- Flat link that carries 30 A between neighbouring terminals of a fused switch. Each of the three poles needs it in three places.
- Datum: the first terminal's M5 bolt. The second terminal is always 26 away.
- Place 1: from a switch jaw to a fuse clip, both on M5 bolts. The jaw's contact leaves stand 6 to 18 beyond the first bolt, on the side away from the second.
- Place 2: from a wire lug to a fuse clip. The lug's body stands 7.5 to 20.5 beyond the first bolt, on the same side.
- Place 3: from a switch jaw to a supply lead's M5 ring. The ring is screwed on from one side only, into a press-in nut with a 6.4 mm shank.
- At the jaws, moulded ribs 12.2 apart guide the link.
- Keep the current density below 2.5 A/mm².
- 18,000 a year.

All three places share the 26 mm pitch, so one strap can serve them all. At 18,000 a year that justifies a press tool. It is stamped from 2.5 mm copper and tinned.

The first hole is 5.5 for the M5 bolt. The second is 6.4, the size that the press-in nut needs. An M5 bolt also holds a fuse clip there, so the two kinds needn't differ.

The width is 12, which the ribs guide with 0.2 of play. The 6.4 hole leaves 2.8 of copper on each side, slightly more than the thickness, so the edges stay sound in punching. This is also the narrowest path: 2 x 2.8 x 2.5 = 14 mm², or 30 / 14 = 2.1 A/mm².

One end runs 18 past its hole, to lie under the whole length of the jaw's leaves and most of the lug's body. The other end runs only 8 past. The corners have 2 mm radii.

The part in build123d (millimetres):

```python
"""Strap."""

from build123d import *

PLATE = 2.5
M5_HOLE = 5.5
CLINCH_HOLE = 6.4
STRAP_W, STRAP_PITCH, STRAP_ENDS = 12, 26, (18, 8)


def span(x0, x1, y0, y1):
    """The corners of a rectangle."""
    return [(x0, y0), (x1, y0), (x1, y1), (x0, y1)]


def rounded(points, radius):
    """An outline with round corners."""
    with BuildSketch() as outline:
        Polygon(*points, align=None)
        fillet(outline.vertices(), radius)
    return outline.sketch


with BuildPart() as strap:
    with BuildSketch():
        add(rounded(span(-STRAP_PITCH - STRAP_ENDS[1], STRAP_ENDS[0], -STRAP_W / 2, STRAP_W / 2), 2))
        Circle(M5_HOLE / 2, mode=Mode.SUBTRACT)
        with Locations((-STRAP_PITCH, 0)):  # on the line side it takes a clinch nut
            Circle(CLINCH_HOLE / 2, mode=Mode.SUBTRACT)
    extrude(amount=PLATE)

result = strap.part
```
